In an electric nutrunner, this housing joins the front housing to the gear housing, 31 mm apart, and surrounds a torque transducer with a 29.5 mm rear flange over which it must pass in assembly. The front housing offers a 34 mm bore, free for 13 mm from its rear face, and the gear housing comes in from behind with a spigot 34.96 mm across and 10 mm long; three M3 tie bolts run through at 20.5 mm radius, at 48, 132 and 270 degrees from the horizontal. All angles count anticlockwise from the right-hand side, seen from behind. A 3 mm dowel at the same radius clocks each joint, at 30 degrees in front and 150 behind, against a motor reaction of 1.1 Nm. The gauge lead leaves upward 14 mm behind the front face through a 7 mm grommet, everything stays inside a 50 mm circle, and we build 150 a year.

The gear's torque goes through the transducer, so this housing carries only 1.1 Nm. At 20.5 mm radius that is 54 N on a dowel, and 6061 is plenty.

Concentricity matters more. I turn a 33.96 mm spigot, 10 mm long, for the front bore, and a 35 mm socket, 11 mm deep, for the gear housing's spigot. That leaves 1 mm at the floor, so the faces meet first. Between them the bore is 30 mm, which passes the 29.5 mm flange with 0.25 mm all round.

A round 42 mm body would cut into the bolts at 20.5 mm radius. I mill the outside to a crowned section instead: 42 mm wide, with two raised shoulders round the upper bolts and a narrow keel, 24 mm below the axis, round the lower one. The bolt holes are 3.4 mm and keep 1.3 mm of wall to the socket. The rear dowel is pressed in here; the front one slips in.

The part in OpenSCAD (millimetres):

```openscad
// Sensor housing.

$fn = 192;

LEAD_IN = 0.3;
SLIP = 0.04;  // off a shaft that slips or runs in its bore
GRIP = 0.02;  // off the reamer of a hole that holds a dowel
TOOL_D = 42;
SHOULDER_Z = 13;
CROWN_W = 24;
KEEL_Z = -24;  // round the lower tie bolt
KEEL_W = 6;
SENSOR_X = 490;
GEAR_X = 521;
GEAR_PILOT = 35;
SPIGOT_L = 10;
TIE_R = 20.5;
TIE_ANGLES = [48, 132, 270];
CLOCK_ANGLES = [30, 150];
TRANSDUCER_D = 34;

TOOL_R = TOOL_D / 2;
CORNER_R = 3;
SENSOR_L = GEAR_X - SENSOR_X;
SENSOR_BORE = 30;
GAUGE_LEAD_X = SENSOR_X + 14;
GAUGE_LEAD_D = 7;
GAUGE_LEAD_DEPTH = 7.5;
TIE_D = 3.4;
DOWEL_D = 3;
DOWEL_DEPTH = 4.5;

eps = 0.01;

// Stands a piece drawn along z on the x axis, with its section in y and z.
module along_x() {
    rotate([90, 0, 90]) children();
}

// The section of the front housings: shouldered above, round below, with a keel.
module crowned() {
    keel_turn = atan2(-TOOL_R / 2 - KEEL_Z, TOOL_R - KEEL_W / 2);
    shoulder_turn = atan2(TOOL_R - CROWN_W / 2, TOOL_R - SHOULDER_Z);
    crown_turn = 90 - shoulder_turn;
    hull() {
        circle(TOOL_R);
        for (side = [-1, 1]) {
            translate([side * (KEEL_W / 2 - CORNER_R * tan(keel_turn / 2)), KEEL_Z + CORNER_R])
                circle(CORNER_R);
            translate([side * (TOOL_R - CORNER_R), SHOULDER_Z - CORNER_R * tan(shoulder_turn / 2)])
                circle(CORNER_R);
            translate([side * (CROWN_W / 2 - CORNER_R * tan(crown_turn / 2)), TOOL_R - CORNER_R])
                circle(CORNER_R);
        }
    }
}

module spigot(d) {
    r = (d - SLIP) / 2;
    rotate_extrude()
        polygon([
            [0, -SPIGOT_L],
            [r - LEAD_IN, -SPIGOT_L],
            [r, -SPIGOT_L + LEAD_IN],
            [r, 1],
            [0, 1]
        ]);
}

module bore() {
    step = SENSOR_L - SPIGOT_L - 1;
    rotate_extrude()
        polygon([
            [0, -SPIGOT_L - eps],
            [SENSOR_BORE / 2, -SPIGOT_L - eps],
            [SENSOR_BORE / 2, step],
            [GEAR_PILOT / 2, step],
            [GEAR_PILOT / 2, SENSOR_L - LEAD_IN],
            [GEAR_PILOT / 2 + LEAD_IN + eps, SENSOR_L + eps],
            [0, SENSOR_L + eps]
        ]);
}

module ties() {
    for (a = TIE_ANGLES)
        rotate(a) translate([TIE_R, 0, -eps])
            cylinder(d = TIE_D, h = SENSOR_L + 2 * eps);
}

// A reamed hole from its mouth up, with the drill's core below and a lead-in.
module reamed(d) {
    core = DOWEL_D - 0.2;
    sink_r = DOWEL_D / 2 + LEAD_IN;
    translate([0, 0, -eps]) {
        cylinder(d = d, h = DOWEL_DEPTH + eps);
        cylinder(d = core, h = DOWEL_DEPTH + 0.6 + eps);
        cylinder(r1 = sink_r + eps, r2 = 0, h = sink_r + eps);
    }
}

// The dowel is pressed into a rear face, and slips into the next housing.
module clocking() {
    rotate(CLOCK_ANGLES[0]) translate([TIE_R, 0, 0])
        reamed(DOWEL_D);
    rotate(CLOCK_ANGLES[1]) translate([TIE_R, 0, SENSOR_L])
        mirror([0, 0, 1]) reamed(DOWEL_D - GRIP);
}

module gauge_lead() {
    translate([GAUGE_LEAD_X - SENSOR_X, 0, TOOL_R - GAUGE_LEAD_DEPTH])
        cylinder(d = GAUGE_LEAD_D, h = GAUGE_LEAD_DEPTH + eps);
}

module housing() {
    difference() {
        along_x() difference() {
            union() {
                linear_extrude(SENSOR_L) crowned();
                spigot(TRANSDUCER_D);
            }
            bore();
            ties();
            clocking();
        }
        gauge_lead();
    }
}

housing();
```
